Hot gear oil in our vacuum booster has to be cooled with plant water at up to 4 bar; 200 pumps a year. The sump is under vacuum, so a water leak inside it would ruin the oil.

Datum: the sump cover's open face, midway between two shafts; x across, y up, z into the cover. The oil level is y = -95. A splash disc turns down to y = -106 at z = 43 to 46. The sump's floor is at y = -136 at the opening and rises to -132 near the end wall at z = 145.

Water passes the floor at x = ±84, z = 108, in connectors that clamp a 10 mm tube. Their seats are at y = -144 and their nuts end 57 below the seats. Hoses push 26 over whatever comes out there.

A joint inside the sump is the risk, so the coil is one unbroken tube and both ends leave through the floor. The legs run 83 below the seats: 57 for connector and nut, 26 for the hose.

Soft copper conducts well and bends easily. The tube is 10 x 1; 4 bar inside and vacuum outside make 5 bar, which gives only 0.5 x 4 / 1 = 2 MPa.

The serpentine lies flat at y = -121. It stays 10 below the splash disc, at least 6 above the floor, and 21 under the oil level. The 168 between the legs divides into three return bends of 28 radius. Two knees of 20 radius turn the legs down. Both radii are at least two tube diameters, which the bender needs to keep the tube round.

About 470 mm of tube lies in the oil, or 0.015 m² of surface. That is small, so the heat it takes away must be tested.

The model, in CadQuery:

```python
"""Cooling coil. A copper serpentine in the gear sump, 10 under the splash disc; its legs run out through the floor, so no water joint lies inside.
The origin here is at x = 0, y = -121, z = 108 from the brief's datum; the axes point the same way."""

import cadquery as cq

CENTRES = 168
WALL_SEAT = 144
COIL_D, COIL_WALL, COIL_Y, COIL_KNEE, COIL_RUN, COIL_BACK = 10, 1, -121, 20, 34, 45
HOSE_AT = 57
HOSE_L = 26
COIL_R, COIL_LEG = CENTRES / 6, WALL_SEAT + HOSE_AT + HOSE_L + COIL_Y - COIL_KNEE

r, knee, far = COIL_R, -COIL_KNEE, -COIL_KNEE - COIL_RUN

run = cq.Edge.makeLine(cq.Vector(-3 * r, knee - COIL_LEG, 0), cq.Vector(-3 * r, knee, 0))
path = [run]
for bend_to, line_to in (((-3 * r, 0, knee), (-3 * r, 0, far)), ((-r, 0, far), (-r, 0, far + COIL_BACK)),
                         ((r, 0, far + COIL_BACK), (r, 0, far)), ((3 * r, 0, far), (3 * r, 0, knee)),
                         ((3 * r, knee, 0), (3 * r, knee - COIL_LEG, 0))):
    bend = cq.Edge.makeTangentArc(run.endPoint(), run.tangentAt(1), cq.Vector(*bend_to))
    run = cq.Edge.makeLine(cq.Vector(*bend_to), cq.Vector(*line_to))
    path += [bend, run]

result = (
    cq.Workplane("XZ", origin=(-3 * r, knee - COIL_LEG, 0))
    .circle(COIL_D / 2)
    .circle(COIL_D / 2 - COIL_WALL)
    .sweep(cq.Wire.assembleEdges(path))
)
```
